A robot's lifting ramp is a 3 mm aluminium sheet, hinged at its upper end. This piece stiffens it from below and takes the push rod that raises it.

Distances run down the slope from the hinge pin, and sideways from the ramp's centre line.

- Ramp screws: nine M3.5 × 8 on the centre line, from 35 mm at 25.4 mm pitch.
- The hinge's nut plate ends at 29 mm.
- Rod end: 5 mm bore, ball 8 mm wide, centred at 178 mm, 20 mm to the left and 13.5 mm below the sheet, with a 1 mm washer beside it.
- A stop pad at 200 to 224 mm, 3 to 11 mm to the right, meets the piece 4 mm below the sheet. The pad's arm runs uphill on that same line.
- At rest the ramp slopes at 23.5°. The table is 112.8 mm below the pin, and the sheet's underside passes 5.8 mm from the pin's axis.
- The rod pushes with 185 N, or 743 N in a jam; the pad with 700 N.
- One piece a year.

The sheet needs a flange to screw to and an upright web for the rod's pin. A 25 × 25 × 4 aluminium angle has both. It runs from 29.5 to 245 mm, just clear of the nut plate and past the last screw.

The upright leg stands 15 mm left of the centre line, so the rod end with its washer lies directly against it and the pad's arm passes on the other side. The level leg is 4 mm thick, which is where the pad expects it, and overlaps the pad by 7 mm: 700 / (7 × 24) = 4 MPa.

A 5.1 mm hole takes the pin. In a jam it sees 743 / (5.1 × 4) = 36 MPa, with 9 mm of metal below it.

At full depth the leg's lower end would lie 13 mm under the table. From 190 mm on it is therefore milled down to 4.5 mm, and it clears the table by at least 5.6 mm. The other operations are sawing, drilling and tapping.

The model, in build123d:

```python
"""Ramp rib. An angle with X down the slope and Z away from the ramp; its upright leg runs out to clear the floor.

X counts from the hinge pin, Y to the right from the upright leg's outer face, which is 15 left of the ramp's centre line, and Z from the sheet's underside.
"""

from build123d import *

SHEET = 3
SCREW_PITCH = 25.4
SCREW_D = 3.5
ANGLE_WALL = 4
KNUCKLE = 5.6
RAMP_BACK = KNUCKLE / 2 + SHEET
RAMP_ROW = [35 + k * SCREW_PITCH for k in range(9)]
RIB_LEG, RIB_FROM, RIB_TO, RIB_TAPER, RIB_NOSE, RIB_Y, RIB_PIN_HOLE = 25, 29.5, 245, 190, 4.5, -15, 5.1
ROD_PIN = (178, 19.3)  # down the slope and below the hinge pin

with BuildPart() as rib:
    with Locations((RIB_FROM, 0, 0)):
        Box(RIB_TO - RIB_FROM, RIB_LEG, ANGLE_WALL, align=Align.MIN)
    with BuildSketch(Plane.XZ):
        Polygon((RIB_FROM, 0), (RIB_TO, 0), (RIB_TO, RIB_NOSE), (RIB_TAPER, RIB_LEG), (RIB_FROM, RIB_LEG), align=None)
    extrude(amount=-ANGLE_WALL)
    with Locations([(s, -RIB_Y) for s in RAMP_ROW]):
        Hole(SCREW_D / 2)
    with Locations(Location((ROD_PIN[0], 0, ROD_PIN[1] - RAMP_BACK), (90, 0, 0))):
        Hole(RIB_PIN_HOLE / 2)

result = rib.part
```
